A 40 t coil tong hangs on a crane hook, and its beam turns under the head on a king pin. This part closes the top of that joint. The datum is the top of the head's disc, on the slew axis.

- A slip ring, 80 across and 90 long, hangs from the part with its top 52 above the datum. Its lower end stands free in a recess in the top of the king pin's head, 84 across and 52 deep.
- The king pin's head, 240 across, turns 2 below the datum. Screw heads on it turn with it and reach out to radius 80 and up to 18 above the datum.
- A bronze bush's flange, 262 across, lies flush in the disc and must be held down.
- A slack crane hook may come to rest on the part; allow 10 kN.
- Cables of 16 and 10 leave sideways at 90° and 210°, 38 up, in grommets for 25 holes.
- Grease enters a notch in the disc at radius 137 and 150°, from an M10 × 1 nipple.
- The bail's cheeks stand 320 apart. Leave the hook 250 under its pin, whose underside is 340 up.
- Outdoor yard, 20 a year.

The hook decides this part: a sheet cover would dent onto the slip ring, so I make a steel pot. It is round and all its seats are concentric, so I turn it from S355 and paint it.

The roof is 14 thick, because it takes the hook in bending, and the wall is 10. The roof's underside lies 52 up, where the slip ring needs it, and three countersunk M5 screws hold the ring from above. At 66 high the cap leaves the hook 274. The crown's edge is bevelled.

Inside, the pot is 190 wide, which clears the turning screw heads by 15 and leaves 55 round the slip ring for the cables to bend. The flange is 296 across and 10 thick. It covers the bush's flange, and six countersunk M6 screws on a 278 circle hold it outside that flange. It clears each cheek by 12. The nipple's thread goes straight through the flange above the notch.

CAD program (CadQuery, mm):

```python
"""Head cap."""

import cadquery as cq

WAY_D = 25
DISC_Z = 2240
DISC_T = 40
DISC_TOP = DISC_Z + DISC_T
SOCKET_Z = 2318
TURNED_R = 3  # in the corners at the crown's foot and under the roof
CAP_D, CAP_T, CAP_PCD, CAP_CROWN_D, CAP_WALL, CAP_H, CAP_ROOF = 296, 10, 278, 210, 10, 66, 14  # a slack hook rests on it
CAP_NIPPLE_R = 137
CAP_NIPPLE_ANGLE = 150
CAP_WAY_ANGLES = (90, 210)
RING_PCD = 60
LEAD = 1
CLEARANCE = {3: 3.4, 4: 4.5, 5: 5.5, 6: 6.6, 8: 9, 10: 11, 12: 13.5, 16: 17.5, 20: 22}  # ISO 273 medium

CAP_BORE = CAP_CROWN_D - 2 * CAP_WALL

# a steel pot over the slip ring
cap = (
    cq.Workplane("XZ")
    .moveTo(CAP_BORE / 2, 0)
    .lineTo(CAP_D / 2, 0)
    .lineTo(CAP_D / 2, CAP_T - LEAD)
    .lineTo(CAP_D / 2 - LEAD, CAP_T)
    .lineTo(CAP_CROWN_D / 2 + TURNED_R, CAP_T)
    .tangentArcPoint((CAP_CROWN_D / 2, CAP_T + TURNED_R), relative=False)
    .lineTo(CAP_CROWN_D / 2, CAP_H - CAP_WALL / 2)
    .lineTo((CAP_CROWN_D - CAP_WALL) / 2, CAP_H)
    .lineTo(0, CAP_H)
    .lineTo(0, CAP_H - CAP_ROOF)
    .lineTo(CAP_BORE / 2 - TURNED_R, CAP_H - CAP_ROOF)
    .tangentArcPoint((CAP_BORE / 2, CAP_H - CAP_ROOF - TURNED_R), relative=False)
    .close()
    .revolve(360, (0, 0, 0), (0, 1, 0))
)

flange = cq.Workplane("XY", origin=(0, 0, CAP_T))
roof = cq.Workplane("XY", origin=(0, 0, CAP_H))

cap = (
    cap.copyWorkplane(flange)
    .polarArray(CAP_PCD / 2, 0, 360, 6)
    .cskHole(CLEARANCE[6], 2.24 * 6, 90, depth=CAP_T)
    .copyWorkplane(roof)
    .polarArray(RING_PCD / 2, 0, 360, 3)
    .cskHole(CLEARANCE[5], 2.24 * 5 + 2 * 1, 90, depth=CAP_ROOF)
    .copyWorkplane(flange)
    .polarArray(CAP_NIPPLE_R, CAP_NIPPLE_ANGLE, 360, 1)
    .hole(10, CAP_T)  # M10 x 1, DIN 71412
)

way = (
    cq.Workplane("YZ", origin=(CAP_CROWN_D / 2, 0, SOCKET_Z - DISC_TOP))
    .circle(WAY_D / 2)
    .extrude(-(CAP_WALL + 2 * LEAD))
)
for angle in CAP_WAY_ANGLES:
    cap = cap.cut(way.rotate((0, 0, 0), (0, 0, 1), angle))

result = cap
```
